One part is wanted for both kinds of pipe end in a drone's spray plumbing: two join pumps to a manifold, and a third is fixed for good in the floor of an HDPE tank, where manifold and pumps, about 1.2 kg, hang from it. Datum is the end face of the manifold's port, which has a 42.2 mm bore, with a key 3 mm wide that starts 0.5 mm below the face, and an M52 nut whose lip has a 37 mm hole. An O-ring, 42 x 2 mm, seals on that face. The pump's inlet takes a 36 mm pipe 14 mm deep, seals on it with an O-ring 4.5 mm from the pipe's end and holds it by a clip 9.5 to 11.6 mm from that end; the tank's hole is 31 mm, countersunk at 90° to 35.9 mm. It must hold pesticide at up to 0.5 bar; 6000 a year.

The tank decides the material: HDPE can be spin-welded to HDPE. The pipe therefore ends in a 45° cone, 2.3 mm long, that fits the countersink. The weld covers about 340 mm², so 1.2 kg at 5 g loads it with under 0.2 MPa. On a pump the same cone leads the pipe through the inlet's seal.

At the other end a 49 mm flange, 3 mm thick, goes under the nut's lip. A spigot of 42 mm enters the port and centres the O-ring. Outside the ring a rim 1.6 mm high meets the port's face, so the ring is squeezed by 20 % however hard the nut is turned. The groove between them is 2.5 mm wide and 79 % full. A slot in the spigot takes the port's key and stops the part from turning with the nut. On the tank the slot also sets which way the pumps point, so the spin welder must stop the part at a set angle. The nut goes on before welding, as it can't pass the flange afterwards.

It is moulded with the parting at the flange. The clip's groove, 0.7 mm deep, would lock it in the mould, so that is turned afterwards.

The part in OpenSCAD (millimetres):

```openscad
/* Union stub. Its groove takes the clip of a pump; its cone leads into the pump's ring or, on the tank, is spin-welded into the countersunk outlet.
z = 0 is the manifold's middle: the port's face, the datum, lies at z = 50, and the pipe points toward +z. */

$fn = 96;
eps = 0.01;

PORT_REACH = 50;
PORT_BORE = 43;
STUB_D = 36;
STUB_LENGTH = 26;
STUB_FLANGE = [49, 3];
STUB_CONE = 2.3;
GASKET = [42, 2];         // an O-ring, squeezed by 20 % in a groove that it fills to 79 %
GASKET_T = 1.6;
GASKET_GROOVE = 2.5;
SPIGOT = [38, GASKET[0], 4];
KEY_W = 3;
STUB_GROOVE = [9.5, 12, 0.7];
STUB_END = PORT_REACH + GASKET_T + STUB_LENGTH;
STUB_TIP = STUB_D - 0.1;

moulded = false;

z0 = PORT_REACH + GASKET_T;
d = STUB_FLANGE[0];
t = STUB_FLANGE[1];

// The profile of a ring, as (radius, z).
module ring(bore, d, z0, z1) {
    translate([bore / 2, z0])
        square([(d - bore) / 2, z1 - z0]);
}

// Centres a union's gasket.
module spigot(length) {
    bore = SPIGOT[0];
    d = SPIGOT[1];
    rotate_extrude()
        polygon([
            [bore / 2, z0 + eps],
            [bore / 2, z0],
            [bore / 2 + 0.05, z0 - length],
            [d / 2 - 0.05, z0 - length],
            [d / 2, z0],
            [d / 2, z0 + eps]
        ]);
}

module pipe() {
    rotate_extrude()
        difference() {
            union() {
                polygon([
                    [STUB_D / 2 - 2.6, z0],
                    [d / 2, z0],
                    [d / 2, z0 + t],
                    [STUB_D / 2 + 0.15, z0 + t],
                    [STUB_TIP / 2, STUB_END - STUB_CONE],
                    [STUB_TIP / 2 - STUB_CONE, STUB_END],
                    [STUB_D / 2 - 2.9, STUB_END]
                ]);
                // the land round the gasket limits its squeeze
                ring(SPIGOT[1] + 2 * GASKET_GROOVE, d, PORT_REACH, z0 + eps);
            }
            if (!moulded)
                ring(STUB_D - 2 * STUB_GROOVE[2], STUB_D + 2, STUB_END - STUB_GROOVE[1], STUB_END - STUB_GROOVE[0]);
        }
}

module key_slot() {
    translate([-(KEY_W + 0.1) / 2, PORT_BORE / 2 - 4, z0 - SPIGOT[2] - eps])
        cube([KEY_W + 0.1, 8, SPIGOT[2] - GASKET_T + eps]);
}

union() {
    pipe();
    difference() {
        spigot(SPIGOT[2]);
        key_slot();
    }
}
```
